Please close the top of a hand-operated breaker, hold its controls down and give it a current scale. Datum: centre of the housing's flat top, 44.5 (x) by 44.7 mm (y). The nose passes a 46 mm window in y.

- Two keys rock on 2.4 mm trunnions, axis at height 0, y 18.5, standing out 1.5 each side. Start fills x 8.3 to 18.7, y -0.2 to 20.3; Stop x -8.2 to 1.8, y 2.5 to 20.3.
- A test knob 3.5 wide at x 14.25 sweeps y -9.5 to -3.4 on a flange 1.2 thick.
- An 8 mm dial at (-13.5, -12) turns 50 degrees either side of +y, 4 A rightmost, 2.5 A leftmost. The sine of its angle follows current squared.
- Roof slots at x ±18.3 to ±20.65, y -17 and 12, are 6.6 long. Below each, the side wall, inner face at 20.7, has a window from 7.4 to 9.6 down.

Mains lies underneath. 500,000 a year.

The cover has to snap on once and stay, so I start with its legs. Each is 1.2 mm thick at the root and bends over 7.4 mm; its barb must give 0.65 mm in the slot, a strain of 1.5 x 1.2 x 0.65 / 7.4² = 2.1%. Unfilled polycarbonate takes that, a stiff glass-filled plastic hardly. The V0 grade suits the mains below. It is injection moulded, with side slides for the barbs.

The underside lies 1.3 mm above the housing, which leaves 0.1 mm over trunnions and test flange. Key openings are 0.25 mm wider than the keys on each side, so the cover still overlaps the trunnions by 1.25 mm. At 45 mm long it leaves 0.5 mm each side in the window.

Seven grooves mark the quarter amperes, unevenly spaced to follow current squared; every second one is longer. The top is crowned by 1.4 mm, and a small pip stands beside the dial.

CAD program (FreeCAD, mm):

```python
"""Face cover. The housing's flat top, height 0 in the brief, lies at z = 63 here; x and y are the brief's."""

from math import asin, cos, degrees, radians, sin, tan

import FreeCAD as App
import Part
from FreeCAD import Vector

least_amps, rated_amps = 2.5, 4
half_w = 22.25
half_nose = 22.5
sides = (-1, 1)
draft = 0.55
nose_z = 63
face_z = 65.7
crown = 1.4
lug_at = (-12.2, -20.6)
corner_r = 0.5
face_under_z = 64.3
leg_x, face_barbs, face_barb_z, barb_h = 20.5, (-17, 12), 55.6, 0.8
dial_at = (-13.5, -12)
dial_d = 8
dial_sweep = 100
test_x, test_y, test_travel = 14.25, -6.8, 2.3
key_at = (18.5, nose_z)
start_x, start_r, stop_x, stop_r = (8.3, 18.7), 18.7, (-8.2, 1.8), 16


def polar(centre, r, angle):
    return centre[0] + r * cos(radians(angle)), centre[1] + r * sin(radians(angle))


def span(size, middle=0):
    return middle - size / 2, middle + size / 2


def pad(u, v, w):
    corner = Vector(min(u), min(v), min(w))
    return Part.makeBox(abs(u[1] - u[0]), abs(v[1] - v[0]), abs(w[1] - w[0]), corner)


def tapered_pad(u, v, w, taper):
    """A block from w[0] to w[1]; it narrows by taper on the way."""
    wires = []
    for z in w:
        inset = abs(z - w[0]) * tan(radians(taper))
        x0, x1 = min(u) + inset, max(u) - inset
        y0, y1 = min(v) + inset, max(v) - inset
        wires.append(Part.makePolygon([
            Vector(x0, y0, z), Vector(x1, y0, z), Vector(x1, y1, z), Vector(x0, y1, z), Vector(x0, y0, z),
        ]))
    return Part.makeLoft(wires, True, True)


def bar(a, b, width, w):
    """A round-ended bar or slot from a to b."""
    a, b = Vector(a[0], a[1], w[0]), Vector(b[0], b[1], w[0])
    along = (b - a).normalize() * (width / 2)
    across = Vector(-along.y, along.x, 0)
    wire = Part.Wire([
        Part.LineSegment(a - across, b - across).toShape(),
        Part.Arc(b - across, b + along, b + across).toShape(),
        Part.LineSegment(b + across, a + across).toShape(),
        Part.Arc(a + across, a - along, a - across).toShape(),
    ])
    return Part.Face(wire).extrude(Vector(0, 0, w[1] - w[0]))


def crowned(z, foot):
    """End view of the body, crowned above z."""
    y = -half_nose
    left, right = Vector(-half_w, y, z), Vector(half_w, y, z)
    outline = Part.makePolygon([left, Vector(-half_w, y, foot), Vector(half_w, y, foot), right])
    top = Part.Arc(right, Vector(0, y, z + crown), left).toShape()
    return Part.Face(Part.Wire(outline.Edges + [top]))


def key_openings(z, room_ahead):
    return [
        pad((x[0] - 0.25, x[1] + 0.25), (key_at[0] - r - room_ahead, key_at[0] + 2.2), z)
        for x, r in ((start_x, start_r), (stop_x, stop_r))
    ]


face = crowned(face_z, nose_z).extrude(Vector(0, 2 * half_nose, 0))
face = face.common(tapered_pad(span(2 * half_w), span(2 * half_nose), (nose_z, nose_z + 5), 1))
face = face.removeSplitter()
face = face.makeFillet(0.6, [e for e in face.Edges if e.BoundBox.ZMin > nose_z + 1])

hollow = pad(span(2 * half_w - 2.6), span(2 * half_nose - 2.6), (nose_z - 1, face_under_z))
uprights = [e for e in hollow.Edges if abs(e.Vertexes[0].Z - e.Vertexes[1].Z) > 1]
face = face.cut(hollow.makeFillet(corner_r, uprights))

# pip beside the dial
pip_h = 68.3 - face_z
pip = Part.makeCone(1.3, 1.3 - pip_h * tan(radians(15)), pip_h, Vector(lug_at[0], lug_at[1], face_z))
face = face.fuse(pip).removeSplitter()

through = (face_under_z - 1, face_z + crown + 1)
cuts = key_openings(through, 0.3)
# Dial opening with its ticks, test slot and snap legs
cuts.append(Part.makeCylinder((dial_d + 0.6) / 2, through[1] - through[0], Vector(dial_at[0], dial_at[1], through[0])))
for k in range(7):  # a tick for each quarter ampere; the sine of the dial's angle follows the current squared
    share = (rated_amps ** 2 - (rated_amps - k / 4) ** 2) / (rated_amps ** 2 - least_amps ** 2)
    angle = 90 + degrees(asin((2 * share - 1) * sin(radians(dial_sweep / 2))))
    cuts.append(bar(polar(dial_at, 5.3, angle), polar(dial_at, 6.3 if k % 2 else 7.3, angle), 0.5, (face_z + 0.1, face_z + crown)))
cuts.append(pad(span(3.9, test_x), (test_y - 2.9, test_y + 1.3 + test_travel), through))
for tool in cuts:
    face = face.cut(tool)

legs = []
for s in sides:
    for y in face_barbs:
        legs.append(tapered_pad((s * (leg_x - 1.2), s * leg_x), span(6, y), (face_under_z, face_barb_z - 2), draft))
        legs.append(pad((s * (leg_x - 1), s * (half_w - 1)), span(6, y), (nose_z, face_under_z)))
        points = [
            Vector(s * (leg_x + x), y - 2.8, face_barb_z - z)
            for x, z in ((-0.3, 0), (barb_h, 0), (barb_h, 0.3), (-0.3, 2))
        ]
        barb = Part.Face(Part.makePolygon(points + points[:1]))
        legs.append(barb.extrude(Vector(0, 5.6, 0)))

result = face.multiFuse(legs).removeSplitter()
Part.show(result)
```
